An exoskeleton's thigh is an open metal channel with motor electronics inside. This part closes its outer side, and one shape should serve both legs. Datum: hip axis height and thigh centreline.

- Channel: 62 mm wide, open edges 27 mm outboard. Cover it down to 341 mm below the hip. The hip drive's housing ends 49 mm below.
- Upper fixing: two M4 threads, 10.8 mm outboard, 80 below, 18 fore and aft.
- Lower fixing: an M4 thread 24 mm outboard, 319 below. It sits in the sliding lower thigh, which is set up to 15 mm higher or lower.
- Hip cables leave upward through the middle, 42 mm outboard at 68 below, and lean outward from there.
- Circuit boards from 122 to 208 mm below give off heat.
- Nothing may stand more than 55 mm outboard, because the wearer walks between racks.
- Loads: knocks.

The hip's cables set the depth. Just below the top notch they lie 42 mm out, so the shell bulges to 47 mm, with 44.5 inside its 2.5 mm wall. From 164 mm below the hip it tapers to 34 mm at its lower end. Sintered PA12 makes this closed shape without a mould.

The upper threads lie deep in the channel. Two 13 mm posts reach down to them, with the screw heads sunk so that they bear 31 mm out.

The lower screw moves with the thigh's length, so it gets a slot with 30 mm between its end centres. The slot is sunk into a thick island, which keeps the head near or below the surface.

Five slots, 34 × 3.5, vent the boards, and one upright slot sits further down. The top edge has a notch for the cables, 14 mm wide and 12 deep. It is open to the outside, because they lean out through the skin before they reach that edge. The part is symmetric fore and aft, so it fits either leg.

The part in CadQuery (millimetres):

```python
"""Thigh cover."""

import cadquery as cq

THIGH = 495
LEG_X = 207
CLEARANCE = {2: 2.4, 2.5: 2.9, 3: 3.4, 4: 4.5, 5: 5.5, 6: 6.6, 8: 9}
COUNTERBORE = {3: 6.5, 4: 7.5, 5: 10, 6: 10.5}
ROLLER_W = 13
HUB_LIP = 4  # the output's screws draw it onto the bearing's inner ring
HIP_CUP = 21.8
HIP_BEARING_Z = -HIP_CUP - 1 - HUB_LIP - ROLLER_W
HIP_FACE_X = 178
COVER_SCREW = (18, 80)
STEP = 15
BLOCK_SCREW_Z = 14
CHANNEL_W = 62
CHANNEL_WALL = 4
CHANNEL_STEP = -341
COVER_TOP = -54
COVER_SLOT_Z = -250
MEMBER = CHANNEL_W / 2 - CHANNEL_WALL  # half width of the sliding lower thigh, the member
SIDE_COVER_H, COVER_WALL = 20, 2.5
KNEE_DRIVE_Z = 162
THIGH_SERVO_Z = -165

COVER_SEAT, SLOT_SEAT = MEMBER + 4, MEMBER + 6  # where the side cover's upper screws bear, and its lower one


def side_at(x, z=0):
    """Workplane in y and z; it extrudes outward."""
    return cq.Workplane("YZ", origin=(x, 0, z))


def cover_screws(x):
    return side_at(x, -COVER_SCREW[1]).pushPoints([(COVER_SCREW[0], 0), (-COVER_SCREW[0], 0)])


half, top, bolt = CHANNEL_W / 2, COVER_TOP, KNEE_DRIVE_Z + BLOCK_SCREW_Z - THIGH
rows = ((CHANNEL_STEP, 7), (CHANNEL_STEP + 45, 13), (top - 110, SIDE_COVER_H), (top, SIDE_COVER_H))  # height, bulge


def slot(x, width, z=bolt):  # sunken, so that the member can be set higher or lower under its screw
    return side_at(x, z).slot2D(2 * STEP + width, width, 90).extrude(2 * SIDE_COVER_H)


def hull(inset):
    """The cover's bulging body, drawn in by inset on every side."""
    sections = []
    for k, (z, bulge) in enumerate(rows):
        z += inset * ((k == 0) - (k == len(rows) - 1))
        x, y, radius = MEMBER + bulge - inset, half - inset, bulge * 0.7 - inset
        sections.append(
            cq.Workplane("XY", origin=(0, 0, z))
            .moveTo(MEMBER - inset, -y)
            .lineTo(x - radius, -y)
            .tangentArcPoint((x, -y + radius), relative=False)
            .lineTo(x, y - radius)
            .tangentArcPoint((x - radius, y), relative=False)
            .lineTo(MEMBER - inset, y)
            .close()
            .val()
        )
    return cq.Workplane(obj=cq.Solid.makeLoft(sections, True))


cavity = hull(COVER_WALL).cut(slot(MEMBER - COVER_WALL, 8.5 + 2 * COVER_WALL))
cover = hull(0).cut(cavity)
cover = cover.cut(slot(SLOT_SEAT, 8.5)).cut(slot(MEMBER, CLEARANCE[4]))

foot = HIP_FACE_X - HIP_BEARING_Z - LEG_X
cover = cover.union(cover_screws(foot).circle(6.5).extrude(MEMBER + SIDE_COVER_H - 1 - foot))
cover = cover.cut(cover_screws(foot).circle(CLEARANCE[4] / 2).extrude(40))
cover = cover.cut(cover_screws(COVER_SEAT).circle(COUNTERBORE[4] / 2).extrude(foot + 40 - COVER_SEAT))

# vents over the servo boards
vents = (
    side_at(MEMBER, THIGH_SERVO_Z - 15)
    .pushPoints([(0, 11 * k) for k in range(-2, 3)])
    .slot2D(34, 3.5)
    .extrude(2 * SIDE_COVER_H)
)
cover = cover.cut(vents)
cover = cover.cut(slot(MEMBER, CLEARANCE[4], COVER_SLOT_Z))  # and an upright one, 233 to 267 below the hip

# cables of the hip's motor and sensor
cables = (
    cq.Workplane("XY", origin=(MEMBER + (SIDE_COVER_H + 7) / 2, 0, top))
    .rect(SIDE_COVER_H - 5, 14)
    .extrude(-12)
    .edges("|Z")
    .fillet(2)
)
cover = cover.cut(cables)

result = cover
```
